- Foot of the removable adapter between an excavator's tiltrotator and a 2 t attachment.
- Datum: its centre; x along the beam below, y across.
- On top stand two cheeks, 25 thick, with inner faces 340 apart and feet 750 long. Four gussets at x = ±160, 15 thick, reach out to y = ±275. A folded floor stands across at x = ±330, and a hose guard at x = 385 to 393.
- It lies on the beam's seats, which have 17.5 mm holes for M16 at x = ±120, ±200 and ±280, y = ±262. The beam tubes end at y = ±240, so nuts fit outside them.
- Loads: 30 kN hanging, 30 kNm of tilt torque about any level axis, as the rotator between tilt axis and adapter turns without limit, 7 kNm about z.
- One per tool, twelve tools a year.

The tilt torque sets the thickness. About x, 30 kNm puts 28.6 kN on an ear's three screws; about y, 33.9 kN. The worst axis lies aslant, about 50° from x, and gives 44.4 kN. With a quarter of the hanging load one ear takes 52 kN, and its outermost screw about 21 kN. From the cheek's outer face to the screws is 67 mm, so the plate bends with 3.5 kNm at that ear. Over the ear's 220 mm at 20 thick this is about 237 MPa. S355 yields at 345 MPa in this thickness, 1.45 times as much, so it holds.

The outline is 800 long, to carry the cheeks' feet and the hose guard. It widens from 480 to 570 only at four ears, where the screws are. The gussets stand between the first and second screws, leaving room for their heads.

A 560 x 250 window takes out the middle, since the load runs outward from the cheeks. The plate is cut by laser and its screw holes are drilled.

The model, in build123d:

```python
"""Adapter base."""

from build123d import *

T20 = 20
CLEAR = {6: 6.6, 8: 9, 10: 11, 12: 13.5, 16: 17.5, 20: 22}
ADAPTER_BOLTS = [(s * x, 262) for s in (-1, 1) for x in (120, 200, 280)]
ADAPTER_EARS = [(-310, 240), (-310, 285, 12), (-90, 285, 12), (-70, 240, 10), (70, 240, 10), (90, 285, 12), (310, 285, 12), (310, 240)]


def outline(*corners):
    """A polygon through corners (x, y) or (x, y, radius)."""
    with BuildSketch() as sketch:
        Polygon(*[c[:2] for c in corners], align=None)
        for x, y, radius in (c for c in corners if len(c) == 3):
            fillet(sketch.vertices().sort_by_distance((x, y, 0))[0], radius)
    return sketch.sketch


def holes(diameter, places):
    with BuildSketch() as sketch:
        with Locations(*places):
            Circle(diameter / 2)
    return sketch.sketch


CUT = Mode.SUBTRACT


def plate(shape, thickness, *cutouts):
    """A flat plate from z = 0 up, less its holes and windows."""
    with BuildPart() as part:
        with BuildSketch():
            add(shape)
            for cutout in cutouts:
                add(cutout, mode=CUT)
        extrude(amount=thickness)
    return part.part


def rectangle(x0, x1, y0, y1, radius=0):
    return outline(*[(x, y, radius) if radius else (x, y) for x, y in ((x0, y0), (x1, y0), (x1, y1), (x0, y1))])


half = [(-400, 215, 15), (-370, 240, 15), *ADAPTER_EARS, (370, 240, 15), (400, 215, 15)]
shape = outline(*half, *[(-x, -y, *r) for x, y, *r in half])

result = plate(shape, T20, rectangle(-280, 280, -125, 125, 40), holes(CLEAR[16], [(x, s * y) for x, y in ADAPTER_BOLTS for s in (-1, 1)]))
```
